The display head of a serving robot stands on a cross beam, and on its right side one bracket inside the hollow neck must hold it without letting it nod. From the middle of the channel beam's floor, y rearward and z up, the beam has flanges with their inner faces at y −21 and 21, and M4 threads at x −36, y −15 and 3; the neck's side wall takes an M5 screw at z 86, where the bracket's outer face passes through x −53, y −3.5 and looks 12° rearward of sideways, and a boss on its back has an M4 thread at x −34, y 19, z 132, its face looking forward and 6° upward. A push on the screen brings 25 N fore and aft at z 114, a cable loom needs a tie at z 42, the neck's inside runs from y −26 to 21 at its foot, and 3,000 are built a year.

Three faces at odd angles have to be joined, and bent sheet does that in one piece. I use 2.5 mm S235, laser cut, bent and zinc plated.

A foot takes the two beam screws. From it an ear 32 mm wide rises along the neck's side, within 12° of edge-on to the push: 25 N × 114 mm = 2.9 N·m gives about 6.5 MPa across its width and, with no help from the head's other side, 18 MPa through its thickness. Together that is about 24 MPa at its base, a tenth of the steel's yield. Flat-on, the same strip would see about 87 MPa and bend far more.

The ear carries a clinch nut for the M5 side screw. On that screw alone the head could turn, so a tab 16 mm wide is bent 78° from the ear's upper rear edge and lies on the boss 46 mm higher. Its 4.5 mm hole leaves some play for the M4.

A 5 mm hole near the ear's edge takes the cable tie. The foot's front side is cut at a slant, which keeps its corner 0.3 mm clear of the beam's flange.

The part in FreeCAD (millimetres):

```python
"""Right neck bracket."""

import math
import FreeCAD as App
import Part
from FreeCAD import Vector

WALL = 2.5
CLEAR = {3: 3.4, 3.5: 4, 4: 4.5, 5: 5.5, 6: 6.6}  # ISO 273 clearance holes
CLINCH_HOLE = {3: 4.2, 4: 5.4, 5: 6.4, 6: 8.7}  # self-clinching nuts and standoffs
DECK_Z = 236
LEAN, MAST_Y = 8, -9
EAR_TIE_Z = 866
BEAM_T = 4
BEAM_Z = 820
HEAD_AT, HEAD_TILT = (0, 28, 1178), 14
NECK_X = 55
NECK_Y = -3
NECK_TAPER = 12
NECK_SCREW_Z = 910
NECK_BRACKET_W = 32
NECK_TAB_SCREWS, NECK_TAB_Z, NECK_TAB_W = [(-34, 30), (34, 30)], -111, 16  # the bosses' threads, from the display's middle; they lie some 46 above the side screws
NECK_FOOT_SCREWS = [(x, NECK_Y + y) for x in (-36, 36) for y in (-12, 6)]
PLATE_T = 2.5
X, Y, Z = Vector(1, 0, 0), Vector(0, 1, 0), Vector(0, 0, 1)
MAST = App.Placement(Vector(0, MAST_Y, DECK_Z), App.Rotation(X, -LEAN))
HEAD = App.Placement(Vector(*HEAD_AT), App.Rotation(X, 90 - HEAD_TILT))
HEAD_IN_MAST = MAST.inverse() * HEAD


def shift(x, y, z):
    return App.Placement(Vector(x, y, z), App.Rotation())


def outline(corners):
    """A face through corners (u, v) or (u, v, radius)."""
    points = [Vector(corner[0], corner[1], 0) for corner in corners]
    starts, ends, arcs = [], [], []
    for i, corner in enumerate(corners):
        point = points[i]
        start = end = point
        arc = None
        if len(corner) > 2:
            radius = corner[2]
            back = (points[i - 1] - point).normalize()
            ahead = (points[(i + 1) % len(points)] - point).normalize()
            half_angle = back.getAngle(ahead) / 2
            start = point + back * (radius / math.tan(half_angle))
            end = point + ahead * (radius / math.tan(half_angle))
            middle = point + (back + ahead).normalize() * (radius / math.sin(half_angle) - radius)
            arc = Part.Arc(start, middle, end).toShape()
        starts.append(start)
        ends.append(end)
        arcs.append(arc)
    edges = []
    for i, arc in enumerate(arcs):
        if arc:
            edges.append(arc)
        edges.append(Part.LineSegment(ends[i], starts[(i + 1) % len(starts)]).toShape())
    return Part.Face(Part.Wire(edges))


def tab(width, length, radius):
    return outline([(-width / 2, 0), (width / 2, 0), (width / 2, length, radius), (-width / 2, length, radius)])


def dots(frame, points, d, t):
    cylinders = []
    for x, y in points:
        cylinder = Part.makeCylinder(d / 2, t)
        cylinder.Placement = frame * shift(x, y, 0)
        cylinders.append(cylinder)
    return cylinders


def pad(frame, section, t):
    solid = section.extrude(Vector(0, 0, t))
    solid.Placement = frame
    return solid


def fold(edge, width, t, angle):
    """A bend of inside radius t at a sheet's edge (X along it, Y outward). Gives the bend and the frame in which the flange goes on."""
    centre = shift(0, 0, 2 * t)
    section = Part.Face(Part.makePolygon([
        Vector(-width / 2, 0, 0),
        Vector(-width / 2, 0, t),
        Vector(width / 2, 0, t),
        Vector(width / 2, 0, 0),
        Vector(-width / 2, 0, 0),
    ]))
    solid = section.revolve(centre.Base, X, angle)
    solid.Placement = edge
    return solid, edge * centre * App.Placement(Vector(), App.Rotation(X, angle)) * centre.inverse()


def other_hand(shape, side):
    return shape.mirror(Vector(), X) if side < 0 else shape


side = -1

t, half = PLATE_T, NECK_BRACKET_W / 2
edge = App.Placement(Vector(NECK_X, NECK_Y, 0), App.Rotation(Z, NECK_TAPER - 90)) * shift(0, -WALL - 2 * t, 0)
seat = shift(0, 0, -BEAM_Z - BEAM_T) * HEAD_IN_MAST * shift(0, 0, NECK_TAB_Z)
rise, hole = NECK_SCREW_Z - BEAM_Z - BEAM_T - 2 * t, seat.multVec(Vector(*NECK_TAB_SCREWS[1], 0))

# foot
foot = edge * App.Placement(Vector(), App.Rotation(Z, 180))
bracket = pad(foot, outline([(-half, 0), (half, 0), (half, 26, 4), (5 - half, 26, 4)]), t)
bracket = bracket.cut(dots(App.Placement(), [screw for screw in NECK_FOOT_SCREWS if screw[0] > 0], CLEAR[4], t))

# the ear's bend, and the line along which the ear bends into the flap
ear_bend, ear = fold(edge, NECK_BRACKET_W, t, 90)
ear_z, seat_z = ear.Rotation.multVec(Z), seat.Rotation.multVec(Z)
cosine = ear_z.dot(seat_z)
to_ear = (ear.Base - hole).dot(ear_z) + 2 * t
to_seat = 2 * t
hinge = hole + (ear_z * (to_ear - cosine * to_seat) + seat_z * (to_seat - cosine * to_ear)) * (1 / (1 - cosine ** 2))
root = hinge - ear_z * (2 * t)
bend_x = ear_z.cross(seat_z).normalize()
bend = App.Placement(root, App.Rotation(bend_x, ear_z.cross(bend_x), ear_z, "ZXY"))
low, high = (tuple(ear.inverse().multVec(bend.multVec(Vector(way * NECK_TAB_W / 2, 0, 0))))[:2] for way in (-1, 1))

# ear
plate = pad(ear, outline([(half, 0), (-half, 0), (-half, low[1]), low, high, (0, high[1], 6), (half, rise + 12, 12)]), t)
plate = plate.cut(dots(ear, [(0, rise)], CLINCH_HOLE[5], t))
plate = plate.cut(dots(ear, [(7 - half, EAR_TIE_Z - NECK_SCREW_Z + rise)], 5, t))  # for a cable tie

# flap
flap_bend, flap = fold(bend, NECK_TAB_W, t, math.degrees(ear_z.getAngle(seat_z)))
reach = flap.inverse().multVec(hole).y
tongue = pad(flap, tab(NECK_TAB_W, reach + 6, 4), t)
tongue = tongue.cut(dots(flap, [(0, reach)], CLEAR[4], t))

for piece in (ear_bend, plate, flap_bend, tongue):
    bracket = bracket.fuse(piece)
bracket = bracket.removeSplitter()

result = other_hand(bracket, side)
Part.show(result)
```
